The cap closes the electronics end of a robot's wrist joint against dust and splashes (IP54), is knocked by hands and tools, and is taken off for service. The housing's rim has a Ø77.2 bead and leans 13°, highest at 0°; from the rim's centre, three M3 standoffs end 24 mm up, on Ø63 at 60, 180 and 300°, and a release button reaches 22.5 mm up at radius 21.5 and 90°. A 2 mm foam gasket lies on the rim, and 12,000 caps are needed a year.

Knocks and 12,000 a year point to a moulding, and PC-ABS is tough enough at a 2 mm wall. The drum has 1.5° of draft and a 3 mm rounded edge, and rises 30 mm above the rim's centre, well over the button.

The screws should not bend the shell, so inner bosses sit directly on the standoffs, with a 2.5 mm floor under each screw head. Notches sink the heads below the level of the top face. The standoffs also set the gasket: they leave it 1.3 mm, which squeezes the foam by a third whatever the screw torque.

At the rim the wall steps outward and laps the housing's bead by 1 mm, with 0.25 mm of room all round, so water does not meet the gasket head-on. Two facets slope at 12° on the top. The screws go in dry, because thread locker would craze the plastic.

The model, in CadQuery:

```python
"""Small cap. z runs up along the joint's axis; the rim's centre lies at z = 32."""

import math
import cadquery as cq

DRAFT = 1
CLEARANCE = {2: 2.4, 2.5: 2.9, 3: 3.4, 4: 4.5, 6: 6.6}
COLLAR_RISE = 0.6
CAP_WALL = 2
CAP_LAP = 1
CAP_FLOOR = 2.5
CAP_NOTCH_BLEND = 0.8
GASKET_GAP = 1.35

r = 38
rim, slant, top, cap_bead, cap_edge, facet = 32, 13, 62, 4.5, 3, (20, 12)
deck, post_r = 24, 31.5
cap_angles, standoff = (60, 180, 300), 32


def rim_plane(lift=0):
    s, c = math.sin(math.radians(slant)), math.cos(math.radians(slant))
    return cq.Plane(origin=(0, 0, rim + lift), xDir=(c, 0, s), normal=(-s, 0, c))


def half_space(plane, way=1):
    """A block that fills the room above the plane, or below it."""
    return cq.Workplane(plane).rect(240, 240).extrude(way * 120)


def at_screws(body, z, radius):
    """The cap screws' directions at height z, on a circle of the given radius."""
    level = cq.Workplane("XY", origin=(0, 0, z))
    return body.copyWorkplane(level).polarArray(radius, cap_angles[0], 360, len(cap_angles))


def screw_slots(z, width):
    """Drafted slots that run outward from the cap screws."""
    return at_screws(cq.Workplane("XY"), z, post_r + 5).slot2D(10 + width, width).extrude(8, taper=-3)


def on_surface(body, edge):
    """Whether the edge's middle lies on the body's skin."""
    middle = cq.Vertex.makeVertex(*edge.positionAt(0.5).toTuple())
    return any(shell.distance(middle) < 0.01 for shell in body.shells().vals())


def cap_dome(inset):
    """The cap's drafted drum with its rounded edge and facets, inset from the outside."""
    dome = (
        cq.Workplane("XY")
        .circle(r + 0.3 + rim * math.tan(math.radians(1.5)) - inset)
        .extrude(top - inset, taper=1.5)
    )
    tilt = math.radians(facet[1])
    for side in (1, -1):
        plane = cq.Plane(
            origin=(0, side * facet[0], top - inset),
            xDir=(1, 0, 0),
            normal=(0, side * math.sin(tilt), math.cos(tilt)),
        )
        dome = dome.cut(half_space(plane))
    return (
        dome.faces("%CONE")
        .edges()
        .filter(lambda e: e.BoundingBox().zmin > rim)
        .fillet(cap_edge - inset)
    )


def cap_skin():
    """The cap as a solid: drum, bead, and the notches that the screw heads lie in."""
    skin = (
        cq.Workplane("XY")
        .circle(r + 2.1 + rim * math.tan(math.radians(DRAFT)))
        .extrude(top, taper=DRAFT)
        .cut(half_space(rim_plane(cap_bead)))
        .faces(">Z")
        .edges()
        .fillet(1.2)
        .union(cap_dome(0))
        .cut(half_space(rim_plane(-CAP_LAP), -1))
    )
    notches = screw_slots(deck + standoff + CAP_FLOOR, 6.4)
    # round the notches' mouths, not their floors
    return (
        skin.cut(notches)
        .edges()
        .filter(lambda e: on_surface(notches, e) and on_surface(skin, e))
        .fillet(CAP_NOTCH_BLEND)
    )


def cap_room():
    """The inside: the rebate that laps the housing's bead, and the bosses that sit on the standoffs."""
    return (
        cq.Workplane("XY")
        .circle(r + COLLAR_RISE + 0.25)
        .extrude(top)
        .cut(half_space(rim_plane(GASKET_GAP)))
        .union(cap_dome(CAP_WALL))
        .cut(screw_slots(deck + standoff, 9.6))
    )


part = cap_skin().cut(cap_room())

# cap screws
result = at_screws(part, deck + standoff + CAP_FLOOR, post_r).hole(CLEARANCE[3], CAP_FLOOR)
```
